On a robot's soldering head, the iron's lean must be adjustable while its tip stays in place. The iron hangs on a carrier that swings about an axis through the tip. This part holds the carrier to the head.

Origin: the iron's tip, z up.
- The swing axis leans 25° from z towards +y.
- The carrier's flat foot lies square to that axis, 118 mm up along it. Two M4 screws, 11° apart at 70 mm radius, clamp it from below this part; a key reaches them from above.
- Those screws must lock anywhere between -78° and +10° about the axis, counted from x towards +y.
- The head offers an upright face at y = 23 that looks towards -y, with M3 threads at x = -33 and -19, z = 92.
- Load: 0.3 kg at up to 45 m/s², and up to 6.5 N at the tip. Flux and heat nearby.
- 3,000 a year.

Screws that lock anywhere on a circle call for a curved slot. The part is a flat arc of 70 mm radius and 14 mm width, with a 4.5 mm slot from -78° to +10°. A tail, bent by 65°, lies flat on the head's upright face and takes the two M3 screws.

It is laser-cut from 3 mm stainless steel 304, which stands flux and heat, and needs only that one bend. The tail is 26 mm wide.

The slot leaves two strips of 4.75 mm. With the carrier at the far end, 97 mm from the slot's start, 0.3 kg × 45 m/s² = 13.5 N gives 13.5 × 97 / 14.3 mm³ = 92 MPa, under half of the yield strength.

Stiffness is the weaker side: with the carrier there, the tip's 6.5 N, taken along the swing axis, twists the arc with 6.5 × 70 = 455 N mm, by about 0.01 rad. The tip gives way by roughly 70 × 0.01 = 0.7 mm along that axis and, as it hangs 118 mm below the arc, by roughly 118 × 0.01 = 1.2 mm sideways. The force is nearly the same at each joint, so at one lean the error should repeat, but that has to be tested.

The error shrinks as the carrier nears the slot's start, so the pressed tip does not stay in place when the lean is changed: the part as drawn misses that need. The sheet must be 6 mm thick, with a bend radius of 6 mm and longer screws. Against twist the two strips then have 2 × 111 mm⁴ instead of 2 × 26 mm⁴, 4.3 times as much, which leaves about 0.2 mm along the axis and 0.3 mm sideways.

The part in CadQuery (millimetres):

```python
"""Arc bracket. Its tail is bent down to the head's upright face.

The origin is the middle of the arc's underside, 118 mm up the swing axis from the iron's tip; z runs up along that axis.
"""

import math
import cadquery as cq

CLEAR = {3: 3.4, 4: 4.5, 5: 5.5, 6: 6.6, 8: 9}


def polar(radius, angle, centre=(0, 0)):
    return centre[0] + radius * math.cos(math.radians(angle)), centre[1] + radius * math.sin(math.radians(angle))


HEAD_DROP = 25
HEAD_PLATE_T = 6
ARC_FACE_Y, ARC_SCREWS = 12, [(x, -HEAD_DROP - HEAD_PLATE_T / 2) for x in (38, 52)]
IRON_TIP = (71, -11, -120)
ARC_TILT = 25
ARC_RISE = 118
ARC_RADIUS, ARC_W, ARC_T, ARC_BEND, ARC_SLOT, ARC_TAIL = 70, 14, 3, 4, (-78, 10), -54


def hull(*circles):
    """A taut outline round circles (x, y, radius), which are listed anticlockwise."""
    normals = [math.degrees(math.atan2(b[1] - a[1], b[0] - a[0]) - math.acos((a[2] - b[2]) / math.dist(a[:2], b[:2]))) for a, b in zip(circles, circles[1:] + circles[:1])]
    outline = cq.Workplane("XY")
    for k, c in enumerate(circles):
        start, middle, end = [polar(c[2], normals[k - 1] + f * ((normals[k] - normals[k - 1]) % 360), c) for f in (0, 0.5, 1)]
        outline = outline.lineTo(*start) if k else outline.moveTo(*start)
        outline = outline.threePointArc(middle, end)
    return outline.close()


ARC_PLACE = (
    cq.Location(cq.Vector(*IRON_TIP))
    * cq.Location(cq.Vector(0, 0, 0), cq.Vector(1, 0, 0), -ARC_TILT)
    * cq.Location(cq.Vector(0, 0, ARC_RISE))
)  # the middle of the arc's underside, from the head's own origin, from which IRON_TIP, ARC_FACE_Y and ARC_SCREWS are counted too


def arc_band(start, end, width):
    """The outline of a round-ended band along the arc."""
    middle, inner, outer = (start + end) / 2, ARC_RADIUS - width / 2, ARC_RADIUS + width / 2
    return (
        cq.Workplane("XY")
        .moveTo(*polar(outer, start))
        .threePointArc(polar(outer, middle), polar(outer, end))
        .threePointArc(polar(width / 2, end + 90, polar(ARC_RADIUS, end)), polar(inner, end))
        .threePointArc(polar(inner, middle), polar(inner, start))
        .threePointArc(polar(width / 2, start - 90, polar(ARC_RADIUS, start)), polar(outer, start))
        .close()
    )


face = cq.Plane(ARC_PLACE.inverse * cq.Plane.named("XZ", (0, ARC_FACE_Y, 0)).location)
left, right = (face.toWorldCoords((x + margin, z - 5, 0)) for (x, z), margin in zip(ARC_SCREWS, (-6, 6)))
tilt = math.radians(ARC_TILT)
knee = left.y - (ARC_T - left.z) * math.tan(tilt)
inner_knee = knee - ARC_T * math.tan((math.pi / 2 - tilt) / 2)
middle_x = (left.x + right.x) / 2

# the bent tail
bracket = (
    cq.Workplane("YZ", origin=(left.x, 0, 0))
    .polyline([
        (left.y, left.z),
        (knee, ARC_T),
        (ARC_TAIL, ARC_T),
        (ARC_TAIL, 0),
        (inner_knee, 0),
        (left.y - ARC_T * math.cos(tilt), left.z - ARC_T * math.sin(tilt)),
    ])
    .close()
    .extrude(right.x - left.x)
    .edges(cq.selectors.NearestToPointSelector((middle_x, knee, ARC_T)))
    .fillet(ARC_BEND + ARC_T)
    .edges(cq.selectors.NearestToPointSelector((middle_x, inner_knee, 0)))
    .fillet(ARC_BEND)
)

# the flat web and the slotted arc
web = hull((0, -ARC_RADIUS, ARC_W / 2), (right.x - 8, ARC_TAIL, 8), (left.x + 8, ARC_TAIL, 8))
bracket = (
    bracket
    .union(web.extrude(ARC_T))
    .union(arc_band(-90, ARC_SLOT[1], ARC_W).extrude(ARC_T))
    .cut(arc_band(*ARC_SLOT, CLEAR[4]).extrude(ARC_T))
)

# the screw holes
bracket = bracket.cut(cq.Workplane(face).pushPoints(ARC_SCREWS).circle(CLEAR[3] / 2).extrude(ARC_T))

result = bracket
```
